Two free-running wheels carry the rear of a small battery toy on classroom floors. We need 100,000 a year.

Each wheel turns on a fixed steel pin, 2.0 mm in diameter, that sticks out of a carrier. Measured from the carrier's face:
- the underside of the pin's 4 mm head is at 8.6 mm;
- the pin's axis is 12.25 mm above the floor;
- the platform's underside is 9.25 mm above the axis, with a slot for the wheel from 2.45 mm behind the face to 10.05 mm in front of it, 22.5 mm long.

The wheel must run freely without grease, with 0.4 to 0.8 mm of end play. A child leaning on the toy puts 22 N on one wheel. Top speed is 0.3 m/s. It should roll quietly and leave no marks.

The pin's height fixes the diameter at 24.5 mm. A width of 8 mm leaves 0.6 mm of end play between carrier and head.

I mould it in polypropylene, which runs dry on steel. The bore is narrowest in the middle, so a new wheel bears on only about 2 mm of its length: 22 N over 2 by 2 mm is 5.5 MPa, well below the 30 MPa or so at which polypropylene yields. The bore is 2.2 mm, for 0.2 mm of play.

A solid wheel of this size would sink and cool slowly. So there is a 1.5 mm rim, a 1.4 mm web in the middle plane and a 4.6 mm hub, with six ribs, 0.9 mm thick, on both sides of the web to carry load from rim to hub. The ribs stop 1.2 mm short of the faces, so only hub and rim can touch anything. The two halves are alike and taper away from the middle, where the mould parts. The ribs do so too, since parallel sides, 2.1 mm deep, would drag as the mould opens: each side leans by 0.6 degrees, which leaves them 0.84 mm thick at their edges. Tread edges are rounded at 0.8 mm to ride over floor joints.

CAD program (FreeCAD, mm):

```python
"""Idler. The wheel's axis is Z; z = 0 is its middle plane, 4.3 mm from the carrier's face when the end play is shared equally."""

from math import radians, tan
import FreeCAD as App
import Part
from FreeCAD import Vector

DRAFT = 0.6
SLOPE = tan(radians(DRAFT))
LEAD_IN = 0.3
SHAFT_D = 2.0
PLAY = 0.2
RUN_BORE = SHAFT_D + PLAY
IDLER_D = 24.5
IDLER_W = 8
IDLER_RIM = 1.5
IDLER_WEB = 1.4
SPOKES = 6
GEAR_HUB_D = 4.6

r, half, hub, web = IDLER_D / 2, IDLER_W / 2, GEAR_HUB_D / 2, IDLER_WEB / 2
lean, bore, rim = half * SLOPE, RUN_BORE / 2, IDLER_D / 2 - IDLER_RIM
upper = [(r - lean, half), (rim + 2 * lean, half), (rim, web), (hub + 3 * lean, web), (hub, half), (bore + lean + LEAD_IN, half), (bore + lean, half - LEAD_IN)]
points = [(r, 0), *upper, (bore, 0), *[(x, -z) for x, z in upper[::-1]], (r, 0)]
profile = Part.Face(Part.makePolygon([Vector(x, 0, z) for x, z in points]))
idler = profile.revolve(Vector(0, 0, 0), Vector(0, 0, 1), 360)
idler = idler.makeFillet(0.8, [e for e in idler.Edges if isinstance(e.Curve, Part.Circle) and abs(e.Curve.Radius - r + lean) < 1e-3])
idler = idler.makeFillet(0.4, [e for e in idler.Edges if isinstance(e.Curve, Part.Circle) and abs(abs(e.Curve.Center.z) - web) < 1e-3])

# spokes
height = half - 1.2
wide = 0.9 / 2
narrow = wide - height * SLOPE
section = [(wide, 0), (narrow, height), (-narrow, height), (-wide, 0), (-narrow, -height), (narrow, -height), (wide, 0)]
spoke = Part.Face(Part.makePolygon([Vector(hub - 0.4, y, z) for y, z in section])).extrude(Vector(rim - hub + 0.8, 0, 0))
spokes = [spoke.rotated(Vector(0, 0, 0), Vector(0, 0, 1), i * 360 / SPOKES) for i in range(SPOKES)]

result = idler.multiFuse(spokes).removeSplitter()
Part.show(result)
```
